- Two rear rotors of a toy quadcopter fold together by hand through 90°, from flat for flight to upright for pushing a hull.
- Datum: middle of the fold axis, y along it, ducts flat, z up.
- Rotor axes at x = 0, y = ±27.5; rims at z = 3. Propellers 40 across; motor faces at z = −2.5.
- Motors are 7 across, each in a cup that snaps on from below by three barbs. A grille snaps into each ring from above by three lugs; its hoop is 43.4 across and reaches down to z = 0.5.
- Saddles, 6.2 diameter, stand at 2.4 to 4 mm each side of the middle. They are open upward; a fixed cover closes them with two vees, which bear the axle from above.
- A spring tooth between them pushes up from below: 3.8 wide, 0.5 flat on top, free height z = −2.6, about 7.6 N/mm. It must hold the flight position and let go by hand.
- Upright stop: a fixed rib, its rear face at x = 1, from z = 4.4 up. The hull then steadies the rings from below.
- Flat stop: two fixed wings ahead of the rings, their lower edges at z = 3 and 23.5 mm from the rotor axes.
- Four motor leads of 0.6 mm must cross the fold without being sheared.
- Thrust 0.18 N a rotor; falls from 1 m.
- One per toy, 100,000 a year.

Both ducts must keep the same angle, so they and their axle are one ABS injection moulding. The rotor axes cross the fold axis, and thrust therefore doesn't try to turn it.

The axle is 6 mm thick. Its middle is a cam. The flight notch is 3.1 deep from the axis, which keeps the tooth bent by 0.5 mm and presses the axle up with about 3.8 N. The crest at 4.05 bends it 1.45 mm, or 11 N. The upright notch is deep enough to leave the tooth unloaded. A paddle on the axle meets the fixed rib in the upright position.

Toward the axle each motor is carried by a blade 1.6 thick and about 6 deep, with two braces. The ring is thickened where the axle enters it. The leads lie in a hook on the blade, then one over the other in a slot 1 mm wide along the axle, and leave through a flared mouth in the middle, where folding moves them least.

CAD program (FreeCAD, mm):

```python
"""Rear frame. Both rear ducts on their axle, lying flat; the origin is the middle of the axle."""

import FreeCAD as App
import Part
from FreeCAD import Vector
from math import asin, cos, degrees, radians, sin, tan

SIDES = (-1, 1)  # right, left
ROTOR_Y = 27.5
RIM_Z = 35
FOLD_Z = 32
FOLD = 90
WALL = 1.0
DRAFT, LEAST_DRAFT = 0.8, 0.55
PLAY = 0.1  # least clearance between mouldings
DUCT_R, DUCT_BORE_R, DUCT_DEPTH = 23, 21.8, 6.5
BULGE_R, BULGE_ARC, BULGE_LEAD = 24.3, 24, 3
POCKET_R, ROOF = 23.15, 1.1
REAR_CLOCK = 121
REAR_ARM = 90
CAP_R, CAP_TOP, CAP_BOTTOM, CAP_HOLE_R = 4.8, -4.5, -7, 2.4
LOOP_W, LOOP_SLOT, LOOP_IN, LOOP_R = 4.6, 2, 4.65, 5.9
LOOP_BAR, LOOP_END = -10.2, -11.5
STRUT_W, BRACE_W, BRACE_ANGLE, BRACE_FORK, TIE_R = 2.2, 1.2, 31, 2, 13.5
ROOT_R, ROOT_TOP, ROOT_Z, BLADE_ROOT_Z = 3.9, -5.8, -8.8, -10.6  # struts and blade run into the cap at their full depth
LEG_ARC = 36
STRUT_SIDE = [(22.4, -4.6), (22.4, -DUCT_DEPTH), (17, -DUCT_DEPTH), (12, -8), (CAP_R + 0.1, ROOT_Z), (ROOT_R, ROOT_Z), (ROOT_R, ROOT_TOP)]
BRACE_SIDE = [(22.4, -4.8), (22.4, -DUCT_DEPTH), (17, -7), (CAP_R + 0.1, -7.9), (CAP_R + 0.1, CAP_BOTTOM), (ROOT_R, CAP_BOTTOM), (ROOT_R, -6.1)]
BLADE_SIDE = [(22.8, -2.8), (22.7, -8.8), (20, -10), (14, BLADE_ROOT_Z), (ROOT_R, BLADE_ROOT_Z), (ROOT_R, ROOT_TOP), (18, -4.4), (20.9, -3.4)]
BLADE_T, BLADE_CLIP, CLIP_Z = 1.6, (9.5, 12.5), -8.5
LEAD_SLOT_W, LEAD_SLOT_Z, LEAD_MOUTH_W = 1, -1, 3.2  # the rear leads lie in a slot along the axle and leave it in the middle
SLOT_KNEE_R, SLOT_TURN, SLOT_FALL = 22.9, 20, 22  # through the ring the slot turns aft and falls to the side of the blade
HOOP_H = 2.5
LUG_ARC, TONGUE_ARC = (-6.5, 2.5), (2.5, 6.5)
MOTOR_D = 7
MOTOR_TOP = CAP_TOP - WALL
AXLE_D = 6
CAM_W, SEAT_DEPTH, LIP_DEPTH, CREST_R = 3.8, 3.1, 3.6, 4.05  # from the axis: the tooth in the notch for flight, that notch's lips, the crest between the two notches
PADDLE_W, PADDLE_ROWS = 4.2, [(0, 3), (2.6, 3), (4.3, 2), (5.5, 2)]  # radius, thickness
TOOTH_FLAT = 0.5
FINGER_PRELOAD = 0.5  # in flight the finger stays bent so far and presses with 3.8 N (11 N on the crest); raised it rests, and the hull steadies the rings
TOOTH_TOP = FOLD_Z - SEAT_DEPTH + FINGER_PRELOAD
TOOTH_AFT, TOOTH_FORE = 32, 58  # the slopes of its flanks; the aft one, which the axle presses into the finger, is flatter so that it cannot lock
RAISED_LIP_DEPTH = 3.45
GUSSET_R, GUSSET_ARC, FLANGE_R, FLANGE_ARC, FLANGE_TOP = 20.8, 44, 20, 92, -4.6  # the ring is doubled where the axle enters it


def lean(height, angle=DRAFT):
    return height * tan(radians(angle))


def polar(radius, angle, z=0.0):
    return Vector(radius * cos(radians(angle)), radius * sin(radians(angle)), z)


def turn(shape, angle):
    return shape.rotated(Vector(0, 0, 0), Vector(0, 0, 1), angle)


def polygon(points):
    return Part.Face(Part.makePolygon(points + points[:1]))


def block(xs, ys, zs, taper=0.0):
    """A box between limits, drafted from the first of zs toward the second."""
    (x0, x1), (y0, y1) = sorted(xs), sorted(ys)
    if not taper:
        return Part.makeBox(x1 - x0, y1 - y0, abs(zs[1] - zs[0]), Vector(x0, y0, min(zs)))
    ends = []
    for z, d in ((zs[0], 0), (zs[1], lean(abs(zs[1] - zs[0]), taper))):
        corners = [Vector(x0 + d, y0 + d, z), Vector(x1 - d, y0 + d, z), Vector(x1 - d, y1 - d, z), Vector(x0 + d, y1 - d, z)]
        ends.append(Part.makePolygon(corners + corners[:1]))
    return Part.makeLoft(ends, True, True)


def turned(profile, arc=(0, 360)):
    """An (r, z) outline revolved about z."""
    face = polygon([Vector(r, 0, z) for r, z in profile])
    return turn(face.revolve(Vector(0, 0, 0), Vector(0, 0, 1), arc[1] - arc[0]), arc[0])


def sector(radii, zs, arc):
    return turned([(radii[0], zs[0]), (radii[1], zs[0]), (radii[1], zs[1]), (radii[0], zs[1])], arc)


def plate(side_view, width):
    """An (x, z) outline, width thick about y."""
    return polygon([Vector(x, -width / 2, z) for x, z in side_view]).extrude(Vector(0, width, 0))


def span(half, about=0.0):
    return (about - half, about + half)


def thirds(first):
    return [first + 120 * k for k in range(3)]


def bulge_plan(z, inset):
    """The outline of a bulge with its outer corners rounded, drawn in by the inset."""
    half, rounding = BULGE_ARC / 2, 0.9
    outer, inner, r = BULGE_R - inset, DUCT_BORE_R + 0.4 + inset, rounding - inset
    corner = half - degrees(asin(rounding / (BULGE_R - rounding)))
    flanks = []
    for way in SIDES:
        centre = polar(BULGE_R - rounding, way * corner, z)
        flanks.append((
            polar(inner, way * (half - degrees(asin(inset / inner))), z),
            centre + polar(r, way * (half + 90)),
            centre + polar(r, way * (half + 90 + corner) / 2),
            polar(outer, way * corner, z),
        ))
    (a, b, c, d), (e, f, g, h) = flanks
    curves = [
        Part.LineSegment(a, b),
        Part.Arc(b, c, d),
        Part.Arc(d, polar(outer, 0, z), h),
        Part.Arc(h, g, f),
        Part.LineSegment(f, e),
        Part.Arc(e, polar(inner, 0, z), a),
    ]
    return Part.Wire([curve.toShape() for curve in curves])


def bulge():
    """The swelling of a duct's wall round one grille lug."""
    return Part.makeLoft([bulge_plan(-DUCT_DEPTH, 0), bulge_plan(0, lean(DUCT_DEPTH))], True, True)


def tongue_slot():
    width = lean(DUCT_R, TONGUE_ARC[1] - TONGUE_ARC[0] + 0.5)
    slot = block(span(0.7, DUCT_BORE_R + 0.15), span(width / 2), (-ROOF, -ROOF - DUCT_DEPTH), -DRAFT)
    return turn(slot, sum(TONGUE_ARC) / 2)


def lug_pocket():
    """Room for a lug from above, and for its tongue under a roof from below."""
    room = sector((DUCT_BORE_R - 0.4, POCKET_R), (-HOOP_H, 1), (LUG_ARC[0] - 0.25, LUG_ARC[1] + 0.25))
    return room.fuse(tongue_slot())


def loop_window():
    return block((LOOP_IN - 0.05, LOOP_R + 1), span(LOOP_SLOT / 2), (LOOP_BAR, 0), -DRAFT)


def loop_relief():
    """The gap in the cap's skirt behind a loop, which lets it bend from the roof down."""
    return block((2, LOOP_IN), span(LOOP_W / 2), (MOTOR_TOP, CAP_BOTTOM - 0.5), -DRAFT)


def cap_leg(foot):
    """The cap's skirt, drawn down behind a strut; it leads the motor in."""
    bore, top, slim = (MOTOR_D + PLAY) / 2 + 0.01, CAP_BOTTOM + 0.2, lean(CAP_BOTTOM + 0.2 - foot, LEAST_DRAFT + 0.1)
    return turned([(bore, top), (CAP_R - 0.1, top), (CAP_R - 0.1 - slim, foot - 0.1), (bore + 0.3, foot - 0.1), (bore + slim, foot + 0.3)], span(LEG_ARC / 2))


def motor_cap(arm_foot=ROOT_Z):
    """The cap that takes a motor's head, with three legs, and three loops for its cup; the arm lies along x."""
    bore = (MOTOR_D + PLAY) / 2
    cap = turned([(CAP_HOLE_R, CAP_TOP), (CAP_R, CAP_TOP), (CAP_R, CAP_BOTTOM), (bore, CAP_BOTTOM), (bore, MOTOR_TOP), (CAP_HOLE_R, MOTOR_TOP)])
    rim = [e for e in cap.Edges if isinstance(e.Curve, Part.Circle) and e.Curve.Radius > CAP_R - 0.1 and e.CenterOfMass.z > CAP_TOP - 0.1]
    cap = cap.makeFillet(0.5, rim)
    cap = cap.multiFuse([turn(cap_leg(foot), angle) for angle, foot in zip(thirds(0), (arm_foot, ROOT_Z, ROOT_Z))])
    waist, top, slim = -DUCT_DEPTH, CAP_TOP - 0.1, lean(-DUCT_DEPTH - LOOP_END, 1)
    side = [(3.5, top), (LOOP_R - 0.8, top), (LOOP_R, top - 1), (LOOP_R, waist), (LOOP_R - slim, LOOP_END), (LOOP_IN + 0.25, LOOP_END), (LOOP_IN + 0.05, LOOP_END + 0.4), (LOOP_IN, MOTOR_TOP), (3.5, MOTOR_TOP)]
    front = [(LOOP_W / 2, 0), (LOOP_W / 2, waist), (LOOP_W / 2 - slim, LOOP_END - 0.1)]
    outline = turn(plate(front + [(-y, z) for y, z in front[::-1]], 4 * LOOP_R), 90)
    loop = plate(side, LOOP_W + 1).common(outline)
    cap = cap.cut([turn(loop_relief(), angle) for angle in thirds(60)])
    cap = cap.multiFuse([turn(loop, angle) for angle in thirds(60)])
    return cap.cut([turn(loop_window(), angle) for angle in thirds(60)])


def duct(clock, side):
    """A ring with three bulges, about its own axis; lug pockets are cut last."""
    d = lean(DUCT_DEPTH)
    ring = turned([(DUCT_BORE_R - d, -DUCT_DEPTH), (DUCT_R, -DUCT_DEPTH), (DUCT_R - d, 0), (DUCT_BORE_R + 0.15, 0), (DUCT_BORE_R, -0.25)])
    return ring.multiFuse([turn(bulge(), angle) for angle in thirds(-side * clock)])


def clip_slot(side):
    """The room for the leads in the hook on a rear blade, which is open toward the intake."""
    return block(BLADE_CLIP, (-side * BLADE_T / 2, -side * (BLADE_T / 2 + LEAD_SLOT_W)), (CLIP_Z, -6))


def rear_duct(side):
    """A rear duct: two struts, and toward the axle a deep blade with two braces and a tie."""
    fork = Vector(BRACE_FORK, 0, 0)
    upper, lower = [plate(BLADE_SIDE, BLADE_T + 0.2).common(block((0, 30), span(BLADE_T / 2), (-DUCT_DEPTH, end), DRAFT)) for end in (0, -12)]
    brace = plate([(r - BRACE_FORK + 0.2, z) for r, z in BRACE_SIDE], BRACE_W)
    braces = [turn(brace, way * BRACE_ANGLE).translated(fork) for way in SIDES]
    tie = sector(span(0.55, TIE_R), (-7, -5.7), span(BRACE_ANGLE)).translated(fork)
    under = -HOOP_H - 2 * PLAY
    gusset = turned([(GUSSET_R, -DUCT_DEPTH), (DUCT_BORE_R + 0.3, -DUCT_DEPTH), (DUCT_BORE_R + 0.3, under), (GUSSET_R + lean(DUCT_DEPTH + under), under)], span(GUSSET_ARC / 2))
    flange = sector((FLANGE_R, DUCT_BORE_R + 0.3), (-DUCT_DEPTH, FLANGE_TOP), span(FLANGE_ARC / 2))
    # the leads lie in this hook and pass under the tie, so that they can leave neither way
    hook = block(BLADE_CLIP, (0, -side * (BLADE_T / 2 + LEAD_SLOT_W + WALL)), (0.1 - DUCT_DEPTH, CLIP_Z - WALL))
    truss = upper.multiFuse([lower, *braces, tie, gusset, flange, hook]).cut(clip_slot(side))

    arm, *struts = thirds(-side * REAR_ARM)
    body = duct(REAR_CLOCK - BULGE_LEAD, side)
    body = body.multiFuse([turn(motor_cap(BLADE_ROOT_Z), arm), turn(truss, arm)])
    body = body.multiFuse([turn(plate(STRUT_SIDE, STRUT_W), angle) for angle in struts])
    return body.cut([turn(lug_pocket(), angle) for angle in thirds(-side * REAR_CLOCK)])


def lead_slot():
    """The rear leads' way: through each ring under its grille's hoop, along the axle, and out of a flared mouth in the middle."""
    top, knee, run = AXLE_D / 2 + 0.5, ROTOR_Y - SLOT_KNEE_R, 4.2
    ramp = block((-0.2, run), span(LEAD_SLOT_W / 2), (LEAD_SLOT_Z - run, top), -DRAFT / 2)
    ramp = ramp.cut(plate([(-1, LEAD_SLOT_Z), (0, LEAD_SLOT_Z), (run + 1, LEAD_SLOT_Z - lean(run + 1, SLOT_FALL)), (run + 1, -9), (-1, -9)], 3))
    slot = block(span(LEAD_SLOT_W / 2), span(knee), (LEAD_SLOT_Z, top), -DRAFT)
    ramps = [turn(ramp, side * (90 + SLOT_TURN)).translated(Vector(0, side * knee, 0)) for side in SIDES]
    half = LEAD_SLOT_W / 2
    mouth = plate([(-half, 0.1), (half, 0.1), (half + lean(top, 48), top), (-half - lean(top, 20), top)], LEAD_MOUTH_W)
    return slot.multiFuse([*ramps, mouth])


def cam_point(radius, angle):
    """A point of the detent's cam, so many degrees forward of straight down."""
    return (radius * sin(radians(angle)), -radius * cos(radians(angle)))


def flank(depth, slope):
    """How far from its middle a flank of the detent's tooth lies, so deep under its top."""
    return TOOTH_FLAT / 2 + depth / tan(radians(slope))


RAISED_LIP = (RAISED_LIP_DEPTH, -flank(RAISED_LIP_DEPTH - FOLD_Z + TOOTH_TOP, TOOTH_AFT))


def raised_notch():
    """The room in which the detent's tooth lies when the ducts are raised."""
    floor, top = FOLD_Z - TOOTH_TOP - lean(TOOTH_FLAT / 2, TOOTH_AFT), AXLE_D / 2 + 0.5
    return plate([(CREST_R + 1, RAISED_LIP[1]), RAISED_LIP, (floor, 0), (floor - lean(top), top), (CREST_R + 1, top)], CAM_W + 0.6)


def detent_cam():
    """The detent's cam: a notch for flight, a deeper one whose flank keeps the raised ducts at their stop, and between them a slope to each."""
    def at(point):
        return Vector(point[0], -CAM_W / 2, point[1])

    aft, fore = (flank(LIP_DEPTH - SEAT_DEPTH, slope) for slope in (TOOTH_AFT, TOOTH_FORE))
    crest = cam_point(CREST_R, FOLD / 2)
    notch = [(-aft, -LIP_DEPTH), (-TOOTH_FLAT / 2, -SEAT_DEPTH), (0, 0.3 - SEAT_DEPTH), (TOOTH_FLAT / 2, -SEAT_DEPTH), (fore, -LIP_DEPTH)]
    line = Part.makePolygon([at(p) for p in [RAISED_LIP, (RAISED_LIP_DEPTH, 0), (0, 0), (-2.3, -1.7), (-aft - 0.5, -LIP_DEPTH), *notch]])
    slopes = [
        Part.Arc(at(notch[-1]), at(cam_point(CREST_R - 0.22, 27)), at(crest)).toShape(),
        Part.Arc(at(crest), at(cam_point(CREST_R - 0.11, 55)), at(RAISED_LIP)).toShape(),
    ]
    return Part.Face(Part.Wire(line.Edges + slopes)).extrude(Vector(0, CAM_W, 0))


right, left = [rear_duct(side).translated(Vector(0, side * ROTOR_Y, RIM_Z - FOLD_Z)) for side in SIDES]
reach = ROTOR_Y - DUCT_R + 0.6
axle = Part.makeCylinder(AXLE_D / 2, 2 * reach, Vector(0, -reach, 0), Vector(0, 1, 0))
part = axle.multiFuse([right, left, detent_cam()])
part = part.cut(raised_notch())
# raised, the paddle meets the fixed rib; flat, the forward bulges meet the fixed wings
part = part.fuse(plate([(-r, t / 2) for r, t in PADDLE_ROWS] + [(-r, -t / 2) for r, t in PADDLE_ROWS[::-1]], PADDLE_W))
part = part.cut(lead_slot())

result = part.removeSplitter()
Part.show(result)
```
